The upper arm of a small robot is a rectangular aluminium tube, 35 mm wide, 25 mm high and 2 mm thick, with end fittings and a middle block bonded inside it. We need a part for each 35 mm-spaced side face that stiffens the tube against vertical bending and clamps those inner blocks to its wall. Measured along the arm from the shoulder axis, the blocks offer M3 threads on the tube's centreline at 77, 88, 155, 166, 196 and 207 mm, behind 3.4 mm holes in the wall. The end fittings begin at 60 and 220 mm; there they are 30 mm high and stand 3 mm out from the tube's side. The arm bends with up to 24 N m, and nothing may stick out to catch a sleeve. Make 400 a year.

Height is what stiffens against vertical bending, so the plate uses the full 30 mm of the end fittings and not just the tube's 25 mm. Two plates 3 mm thick add 2 × 3 × 30³ / 12 = 13,500 mm⁴ to the tube's 21,650, as far as their screws make them work together.

At 3 mm the plate lies flush with the fittings. It runs from 60.2 to 219.8 mm, which leaves 0.2 mm at each end for the spread in the bonded length. The corners have a 1 mm radius.

Six countersunk M3 screws keep the outside smooth and draw tube and blocks together. The plate is milled from 6061-T6, so outline, holes and countersinks come from one clamping, and it is then anodised.

The part in CadQuery (millimetres):

```python
"""Beam side."""

import cadquery as cq

BEAM_DEPTH = 30
TUBE_FROM = 60
TUBE_TO = 220
SIDE_T = 3
SIDE_SCREWS = (77, 88, 155, 166, 196, 207)
CLEAR = {1.6: 1.8, 2: 2.2, 2.5: 2.7, 3: 3.2, 4: 4.3, 5: 5.5}


def countersunk(body, points, d):
    """For ISO 10642."""
    return (
        body.faces(">Z")
        .workplane(origin=(0, 0, 0))
        .pushPoints(points)
        .cskHole(CLEAR[d], 2 * 1.12 * d, 90)
    )


side = (
    cq.Workplane("XY", origin=((TUBE_FROM + TUBE_TO) / 2, 0, 0))
    .box(TUBE_TO - TUBE_FROM - 2 * 0.2, BEAM_DEPTH, SIDE_T, centered=(True, True, False))
    .edges("|Z")
    .fillet(1)
)
side = countersunk(side, [(x, 0) for x in SIDE_SCREWS], 3)

result = side
```
